Job: carry wheel load from the end of a side module's lower rail up to its deck tube, and hold the tip of a sheet cover.

Datum: the module's middle, at the top face of the lower rail.
- The rail runs out to 757 mm; the wheel axle is clamped in it at 690 mm.
- The deck tube is 25 mm wide. Its upright end face stands at 352 mm and spans heights from 206 to 256 mm.
- The cover lies against the outer side. Its edge falls at 33° from the deck tube's top corner.
- One M6 rivet nut for the cover, needing a 9 mm hole, at 704 mm along and 14 mm up.
- Load: up to 2.5 kN upwards at the axle, when the module's other wheel hangs in the air.
- Mud and rain. Four per machine, 800 a year.

At 33° the brace turns 2.5 kN at the axle into 2,450 / sin 33° = 4.5 kN of thrust. A 25 × 40 × 1.5 mm box tube has about 180 mm² of steel, so that is only 25 MPa in S355. The size comes from the neighbours instead.

The 25 mm width matches the deck tube, so the cover lies flat across both. Cut upright, a 40 mm section is 47.7 mm tall, which just fits the deck tube's 50 mm end face and leaves room for weld.

The tube is sawn with two mitres, one upright for the deck tube and one level for the rail, and is 426 mm long on its centre line. Its foot covers the rail from 673 to 746 mm, so it stands over the axle. The rivet nut's hole is drilled in a jig, through both side walls, so that one piece serves all four corners. The hole on the wheel's side takes no rivet nut. Its lower edge is 9.5 mm above the rail, so if it were left open, mud and water would stand that deep in the foot and rust it from inside. A push-in plug for a 9 mm hole closes it, fitted after painting and before the wheel goes in.

The part in CadQuery (millimetres):

```python
"""Outer brace, drawn along x about the middle of its centre line, with the deck tube's end at -x.

In place it slopes down at 33 degrees to the rail, its middle 531 along and 116 up from the brief's datum.
"""

import math
import cadquery as cq

RIVET_HOLE = {6: 9, 8: 11}
AXLE_Z = 285
RAIL_H = 60
RAIL_TOP = AXLE_Z + RAIL_H / 2
TUBE_W, TUBE_WALL, BRACE_H, SLOPE = 25, 1.5, 40, 33
DECK_X, DECK_Z = 352, 571
BRACE_Z = DECK_Z - BRACE_H / 2 / math.cos(math.radians(SLOPE))
BRACE_L = (BRACE_Z - RAIL_TOP) / math.sin(math.radians(SLOPE))
SCREW_TIP = (704, 329)


def sawn_tube(w, h, wall, length, start=0, end=0):
    """Box section along x. start, end: slant of the cuts."""
    reach = length / 2 + h
    bore = (
        cq.Workplane("YZ")
        .rect(w - 2 * wall, h - 2 * wall)
        .extrude(reach, both=True)
        .edges("|X")
        .fillet(wall)
    )
    tube = (
        cq.Workplane("YZ")
        .rect(w, h)
        .extrude(reach, both=True)
        .edges("|X")
        .fillet(2 * wall)
        .cut(bore)
    )
    start_run = h / 2 * math.tan(math.radians(start))
    end_run = h / 2 * math.tan(math.radians(end))
    side = (
        cq.Workplane("XZ")
        .polyline([
            (-length / 2 - start_run, -h / 2),
            (length / 2 - end_run, -h / 2),
            (length / 2 + end_run, h / 2),
            (-length / 2 + start_run, h / 2),
        ])
        .close()
        .extrude(w, both=True)
    )
    return tube.intersect(side)


# Through both side walls: the outer one takes the cover's rivet nut, the one towards the wheel a push-in plug.
dx, dz = SCREW_TIP[0] - DECK_X, SCREW_TIP[1] - BRACE_Z
c, s = math.cos(math.radians(SLOPE)), math.sin(math.radians(SLOPE))
BRACE_HOLE = (dx * c - dz * s - BRACE_L / 2, dx * s + dz * c)

hole = (
    cq.Workplane("XZ")
    .moveTo(*BRACE_HOLE)
    .circle(RIVET_HOLE[6] / 2)
    .extrude(TUBE_W, both=True)
)

result = sawn_tube(TUBE_W, BRACE_H, TUBE_WALL, BRACE_L, -SLOPE, 90 - SLOPE).cut(hole)
```
